Protects painted panel edges from a wooden bearer when radiators are stacked for transport.

Neighbours, from the bearer's centreline:
- The bearer is 48 mm wide, 24 mm high and 1,300 mm long, and lies flat.
- Panel edges, 2.4 mm thick and 40 mm apart, press on it from above and below, with 36 mm between the upper and lower ones.
- One 8 mm rod runs parallel to it on each side, its axis 45 mm away.

The panels must bed into this part far enough to grip, yet must not reach the wood. It should go on without tools or fixings and stay on while the stack is built. Expect rain, and one journey. Yearly need: 3,000.

A closed sleeve slides on from the end and needs nothing to hold it, so I use extruded foam sleeving, sawn to the bearer's 1,300 mm. The bore is 48 × 24 mm, the bearer's own section, and the foam gives enough to let it on.

The wall is 10 mm. Free, the sleeve is 44 mm high; in the 36 mm gap each panel edge sinks 4 mm into it. That grips the edge and still leaves 6 mm of foam over the wood.

Outside it is 68 mm wide, or 34 mm from the centreline. The rods begin at 41 mm, so there are 7 mm free on each side for the foam to bulge into. The outer corners have a 6 mm radius.

The model, in CadQuery:

```python
"""Wrap."""

import cadquery as cq

PANELS, PITCH = 33, 40
BANK = (PANELS - 1) * PITCH
BATTEN_L = BANK + 40
BEARER_W, BEARER_H = 48, 24
WRAP_T, WRAP_R = 10, 6  # the panels' edges sink 4 into the foam
WRAP_W, WRAP_H, BEARER_L = BEARER_W + 2 * WRAP_T, BEARER_H + 2 * WRAP_T, BATTEN_L - 2 * WRAP_T

wrap = (
    cq.Workplane("XY")
    .rect(WRAP_W, WRAP_H)
    .extrude(BEARER_L)
    .edges("|Z")
    .fillet(WRAP_R)
    .faces(">Z")
    .workplane(origin=(0, 0, 0))
    .rect(BEARER_W, BEARER_H)
    .cutThruAll()
)

result = wrap
```
